- This panel covers the keys' surroundings at the front of a robot vacuum cleaner's top, and holds down what lies beneath.
- Positions are from the robot's axis (y forward); heights are from the deck it stands on.
- Front edge: a recess of 139.15 mm radius, rim 2.1 mm high. Rear edge: a ring whose arc has 157 mm radius, centred at y 232; outside x ±49 a neighbouring panel continues it at 157.15.
- Three rubber keys at y 90, each 10 mm deep: 17.6 wide at x 0, 13 wide at x ±22.2. They rise to 5.2 mm and must move freely.
- Two clear rods, 2.6 mm thick, at (±7, 99.6), ending at 4.5 mm, flush with the face.
- The keypad's rim and the rods' collars end at 2.5 mm and must be held there.
- The panel is glued to the deck.
- Finger loads; damp cloth; gloss black.
- Yearly need: 100,000.

Two arcs bound the panel, so it becomes a lens about 183 mm wide and 64 deep, with 0.15 mm of play at the recess and the ring and 0.3 at the neighbouring panel.

The face must lie at 4.5 mm for the rods to end flush, and the underside at 2.5 to press on keypad and collars. That makes the face 2 mm thick. A 1.6 mm skirt with 1 degree of draft carries it on the deck. Toward the front the face falls to about 0.4 mm above the rim.

The key windows are 0.6 mm larger than the keys, 0.3 on each side, so a key pressed off-centre doesn't bind. The rods don't move, so their holes are only 0.3 mm larger in diameter.

I mould it in ABS for the gloss. All windows run along the draw, where the mould's halves meet, so no slides are needed. The gate is on the front edge at the skirt's foot, below the rim.

CAD program (FreeCAD, mm):

```python
"""Control panel. z = 0 is the floor under the robot; the deck lies at z = 74.5."""

import math

import FreeCAD as App
import Part
from FreeCAD import Vector

WALL, THIN = 2.0, 1.6
DRAFT = 1.0
PLAY = 0.15
PANEL_R, RIM_Z, TOP_Z, DECK_Z = 139.0, 77.0, 79.0, 74.5
CROWN_R, CROWN_BLEND = 122.0, 100.0
LENS_Y, LENS_R = 232.0, 157.0
KEY_Y, KEY_DEPTH, KEYS = 90.0, 10.0, ((-22.2, 13.0), (0.0, 17.6), (22.2, 13.0))
LAMPS, LAMP_D = ((-7.0, 99.6), (7.0, 99.6)), 2.6


def pad(x, y, w, h, r, low, high):
    """A block centred on (x, y), its upright edges rounded."""
    box = Part.makeBox(w, h, high - low, Vector(x - w / 2, y - h / 2, low))
    return box.makeFillet(r, [e for e in box.Edges if e.BoundBox.ZLength > 1])


def crown(drop):
    """The space under the crown, revolved about z; its seam lies at -y, clear of the panel."""
    top, rim = TOP_Z - drop, RIM_Z - 0.1 - drop
    slope = math.atan2(top - rim, PANEL_R + 1 - CROWN_R)
    reach = CROWN_BLEND * math.tan(slope / 2)

    def at(r, z):
        return Vector(0, -r, z)

    def on_blend(angle):
        return at(CROWN_R - reach + CROWN_BLEND * math.sin(angle), top - CROWN_BLEND + CROWN_BLEND * math.cos(angle))

    lower = Part.makePolygon([at(0, top), at(0, DECK_Z - 1), at(PANEL_R + 1, DECK_Z - 1), at(PANEL_R + 1, rim), on_blend(slope)])
    blend = Part.Arc(on_blend(slope), on_blend(slope / 2), on_blend(0)).toShape()
    flat = Part.LineSegment(on_blend(0), at(0, top)).toShape()
    section = Part.Face(Part.Wire(lower.Edges + [blend, flat]))
    return section.revolve(Vector(0, 0, 0), Vector(0, 0, 1), 360)


def lens(inset, high):
    """The lens-shaped plan, raised from the deck and losing size by the draft."""
    height = high - DECK_Z
    loss = height * math.tan(math.radians(DRAFT))
    panel_r, lens_r = PANEL_R - inset, LENS_R - PLAY - inset
    outer = Part.makeCone(panel_r, panel_r - loss, height, Vector(0, 0, DECK_Z))
    inner = Part.makeCone(lens_r, lens_r - loss, height, Vector(0, LENS_Y, DECK_Z))
    return outer.common(inner)


def crowned():
    """A crowned panel on a low skirt."""
    body = lens(0, TOP_Z + 1).common(crown(0))
    return body.cut(lens(THIN, TOP_Z).common(crown(WALL)))


low, high = TOP_Z - WALL - 0.5, TOP_Z + 1
openings = [Part.makeCylinder((LAMP_D + 0.3) / 2, high - low, Vector(x, y, low)) for x, y in LAMPS]
openings += [pad(x, KEY_Y, w + 0.6, KEY_DEPTH + 0.6, 2.3, low, high) for x, w in KEYS]

panel = crowned().cut(openings)

result = panel.removeSplitter()
Part.show(result)
```
